We need the far end support of a small lead screw slide, the one that takes the screw's push and pull: 700 N either way. It also takes up to 2,500 N from the guide shafts, towards the machine plate.

Measure from the screw axis at mid-block, x along the screw, z towards the plate.
- Plate face at z = 18; fixings at x = 0, y = ±35, M8 through the plate or M6 from the other side.
- Guide shafts: 12 mm, y = ±21, z = 0, clamped and removable.
- Two bought bushes, body 12 × 3 mm, flange 18 × 1 mm, back to back on the axis.
- Two collars on the screw, 24 × 8 mm, each running on a flange with 0.05 mm play. The inner one's M3 pinch screw sits at its mid-length, y = 8.5, and is tightened from the plate's side before mounting.
- The carriage must be able to touch the inner face, x = -15. The load passes at z = -16.

Yearly need: 2,000.

The collars have to disappear into the block, or the carriage would hit one before the face. Each face therefore gets a recess 26 mm across and 11 mm deep. With the flange, the play and the collar in it, almost 2 mm of depth is left over.

An 8 mm web remains between the recesses. It holds both bushes with 2 mm between their ends. At 700 N the shear round an 18 mm flange is 700 / (π × 18 × 8) = 1.5 MPa. The recesses leave 2 mm of wall to the shaft bores.

A 5.5 mm hole from the plate face, 9.05 mm inward of mid-block, lets a key reach the inner collar's screw.

The block is milled from 6061-T6 and anodised. Slits 1.5 mm wide run from the shaft bores to the sides, and four sunk M5 screws close them. The M8 threads stop above the slits, and 11 mm counterbores opposite take M6 heads.

CAD program (build123d, mm):

```python
"""Thrust block."""

from build123d import *

CLEAR = {3: 3.4, 4: 4.5, 5: 5.5, 6: 6.6}  # clearance holes, ISO 273
CORE = {3: 2.5, 4: 3.3, 5: 4.2, 6: 5, 8: 6.8}  # tap drills
BLOCK_L, BLOCK_W, BLOCK_H, EDGE = 30, 85, 32, 0.5
BLOCK_TOP = 18
SHAFT_D, SHAFT_PITCH, SLIT = 12, 42, 1.5
FIT = 0.05
PINCH_D = 5
PINCH_GRID = (19, 64)
HEAD_BORE, HEAD_DEPTH = 9, 6
PINCH_TAP, PINCH_DRILL = 27.5, 29.5
MOUNT_D, MOUNT_PITCH, MOUNT_TAP = 8, 70, 16  # M8 mounting threads
MOUNT_BORE, MOUNT_DEPTH = 11, 6.4  # for the head of an ISO 4762 M6
RECESS_D, RECESS_DEPTH, BREAK = 26, 11, 0.3
KEY_HOLE = 5.5
BUSH_D = 12
BUSH_T = 1
COLLAR_L = 8
COLLAR_ARM = 8.5
COLLAR_X = BLOCK_L / 2 - RECESS_DEPTH + BUSH_T + FIT + COLLAR_L / 2  # from the middle of the thrust block
DOWN = (Align.CENTER, Align.CENTER, Align.MAX)


def end_face(x, way):
    """The plane across the screw at x that looks along way (1 or -1); its y is up."""
    return Plane((x, 0, 0), x_dir=(0, way, 0), z_dir=(way, 0, 0))


def slit_block(top, bore):
    """The plain block with its two slit bores and the holes for four pinch screws."""
    with BuildPart() as block:
        with Locations((0, 0, top)):
            Box(BLOCK_L, BLOCK_W, BLOCK_H, align=DOWN)
        chamfer(block.edges(), EDGE)
        with BuildSketch(Plane.YZ):
            with GridLocations(SHAFT_PITCH, 0, 2, 1):
                Circle(bore / 2)
            with GridLocations(BLOCK_W, 0, 2, 1):
                Rectangle(BLOCK_W - SHAFT_PITCH, SLIT)
        extrude(amount=BLOCK_L, both=True, mode=Mode.SUBTRACT)
        with Locations((0, 0, top)), GridLocations(*PINCH_GRID, 2, 2):
            CounterBoreHole(CLEAR[PINCH_D] / 2, HEAD_BORE / 2, HEAD_DEPTH, top)
            Hole(PINCH_D / 2, PINCH_TAP)
            Hole(CORE[PINCH_D] / 2, PINCH_DRILL)
    return block.part


def end_block():
    with BuildPart() as block:
        add(slit_block(BLOCK_TOP, SHAFT_D))
        with Locations(Plane.YZ):
            Hole(BUSH_D / 2)
        with Locations((0, 0, BLOCK_TOP)), GridLocations(0, MOUNT_PITCH, 1, 2):
            Hole(MOUNT_D / 2, MOUNT_TAP)
        with Locations(-Plane.XY.offset(BLOCK_TOP - BLOCK_H)), GridLocations(0, MOUNT_PITCH, 1, 2):
            CounterBoreHole(CORE[MOUNT_D] / 2, MOUNT_BORE / 2, MOUNT_DEPTH)
    return block.part


with BuildPart() as block:
    add(end_block())
    with Locations(end_face(BLOCK_L / 2, 1), end_face(-BLOCK_L / 2, -1)):
        CounterSinkHole(RECESS_D / 2, RECESS_D / 2 + BREAK, RECESS_DEPTH, 90)
    with Locations((-COLLAR_X, COLLAR_ARM, BLOCK_TOP)):  # lets a key reach the inner collar
        Hole(KEY_HOLE / 2, BLOCK_TOP)

result = block.part
```
